Between a servo motor's terminal box and the pad that it stands on, water must be kept out at 1 m depth and from -54 °C up to a hot motor.

The pad has a recess 46.2 x 20.2 mm with 8.6 mm corners, 1.55 mm deep. The box's flat foot comes down on the metal round it, so the recess alone sets the closed height. Leads pass through the middle, where an opening of 40 x 14 mm with 5.5 mm corners must stay free before the box is screwed down. The joint is opened only for repair. We build 3,000 motors a year, with one of these in each.

Silicone stays elastic in the cold and stands the motor's heat. A flat ring needs no mould, so it is cut from sheet on a steel-rule die.

The outline, 46 x 20 mm, drops into the recess with 0.1 mm to spare all round. The opening sets the inside, which leaves a band 3 mm wide. What remains to choose is thickness. At 2 mm the box squeezes it by 0.45 mm, or 22%. Sheet that is 0.2 mm thin or thick still gives 0.25 to 0.65 mm. Rubber keeps its volume, so the band has to spread by nearly 0.9 mm; it does so mostly inward, into the lead opening.

The part in build123d (millimetres):

```python
"""Box gasket."""

from build123d import *

BOX_ROOM_W = 40
BOX_ROOM_L = 14
BOX_ROOM_R = 5.5
GASKET_W = 3
GASKET_T = 2


def box_room(margin=0):
    """Width, length and corner radius of the lead room, with a margin all round."""
    return BOX_ROOM_W + 2 * margin, BOX_ROOM_L + 2 * margin, BOX_ROOM_R + margin


with BuildPart() as gasket:
    with BuildSketch():
        RectangleRounded(*box_room(GASKET_W))
        RectangleRounded(*box_room(), mode=Mode.SUBTRACT)
    extrude(amount=GASKET_T)

result = gasket.part
```
